Halfway up a delivery robot's base, one part carries two circuit boards and a scanner, and ties the heads of the wheel suspension's guides. 2,000 a year.

Datum: the robot's middle; x across, y rearward.

- Hexagon posts, 17 mm across flats, clamp it from above and below with M8 studs at (±76, ±88).
- Suspension guides, fixed to the bottom plate, end under it with M6 threads at (±125, ±45). The spring round each pushes up with 63 N at most. Inside it a rubber bump stop, 20 mm in diameter, lies against this part's underside and pushes up too when the wheel is at the top of its travel.
- Power board: holes 121 × 87 mm apart round (0, 30). Control board: 111 × 67 mm round (0, -64). Both stand 10 mm above this part's underside.
- Scanner's bracket: M4 screws from above at (±48, -153) and (±48, -189).
- Cable passages for 25 mm grommets at (0, 97), (0, -122) and (±86, -44).
- The tyres' inner faces are at x = ±147 and move up and down.
- Indoor air, some damp.

Everything here is a hole position in one plane, so the deck is flat 2 mm DC01, laser cut and zinc plated. One cut places posts, guides, boards and scanner to each other.

The springs and bump stops push up on the wings, 49 mm outside the posts. The guides are screwed to the deck and to the bottom plate, so they hold the wings down as ties. That is why flat sheet is enough, without flanges.

Each wing reaches x = 140, which leaves 7 mm to the moving tyre, and covers the springs at y ±45. Elsewhere the deck is 188 mm wide, enough for the posts. At the front it narrows to 124 mm, because only the scanner's feet at ±48 stand there.

Board standoffs and the scanner's M4 nuts are clinched into the sheet, so nobody has to hold a nut below. The outline's corners have a radius of 8 mm.

CAD program (FreeCAD, mm):

```python
"""Deck."""

import FreeCAD as App
import Part
from FreeCAD import Vector

SEAM = 0.5
KEEL_FRONT_Y = -130
LIDAR_D = 76
LIDAR_BASE = 60
SENSOR_GAP = 2.5  # the scanner stands this far from every cover
LIDAR_Y = KEEL_FRONT_Y - SEAM - SENSOR_GAP - LIDAR_D / 2
SEAT_X = 125
SEAT_W = 30
GUIDE_Y = 45
POSTS = [(x, y) for y in (-88, 88) for x in (-76, 76)]
SHEET_T = 2
LIDAR_FEET = [(x, y) for y in (-18, 18) for x in (-48, 48)]
GROMMET_D = 25
DECK_GROMMETS = [(0, 97), (0, -122)]
BRAKE_GROMMETS = [(s * 86, -44) for s in (-1, 1)]
BOARD_EDGE = 4.5
POWER_BOARD, POWER_AT = (130, 96), (0, 30)
CONTROL_BOARD, CONTROL_AT = (120, 76), (0, -64)
CLEAR = {3: 3.4, 4: 4.5, 5: 5.5, 6: 6.6, 8: 9}
CLINCH = {4: (5.4, 7.9, 2), 6: (8.7, 11, 4)}  # shank, body, height
STANDOFF = {3: 4.2, 4: 7.1}
SIDES = (-1, 1)


def holes(points, d, depth):
    return [Part.makeCylinder(d / 2, depth, Vector(x, y, 0)) for x, y in points]


def shifted(points, by):
    return [(x + by[0], y + by[1]) for x, y in points]


def corners(width, length):
    return [(x * width / 2, y * length / 2) for y in SIDES for x in SIDES]


def board_holes(size):
    return corners(size[0] - 2 * BOARD_EDGE, size[1] - 2 * BOARD_EDGE)


def plate(points, radius, thickness):
    """A polygon plate, with all its corners rounded."""
    wire = Part.makePolygon([Vector(x, y, 0) for x, y in [*points, points[0]]])
    solid = Part.Face(wire).extrude(Vector(0, 0, thickness))
    upright = [e for e in solid.Edges if e.BoundBox.ZLength > thickness / 2]
    return solid.makeFillet(radius, upright)


def mirrored(points):
    """The right half of an outline, and its left half."""
    return [*points, *[(-x, y) for x, y in reversed(points)]]


GUIDES = [(s * SEAT_X, t * GUIDE_Y) for s in SIDES for t in SIDES]
POWER_SCREWS = shifted(board_holes(POWER_BOARD), POWER_AT)
CONTROL_SCREWS = shifted(board_holes(CONTROL_BOARD), CONTROL_AT)
LIDAR_SCREWS = shifted(LIDAR_FEET, (0, LIDAR_Y))

x, y = SEAT_X + SEAT_W / 2, GUIDE_Y + 17  # a wing over the springs of each side
deck = plate(
    mirrored([
        (94, 116), (94, y), (x, y), (x, -y - 4), (94, -y - 12),
        (94, -104), (62, -140), (62, LIDAR_Y - LIDAR_BASE / 2),
    ]),
    8,
    SHEET_T,
)
for points, d in (
    (POSTS, CLEAR[8]),
    (GUIDES, CLEAR[6]),
    (POWER_SCREWS + CONTROL_SCREWS, STANDOFF[3]),
    (LIDAR_SCREWS, CLINCH[4][0]),
    (DECK_GROMMETS + BRAKE_GROMMETS, GROMMET_D),
):
    deck = deck.cut(holes(points, d, SHEET_T))

result = deck
Part.show(result)
```
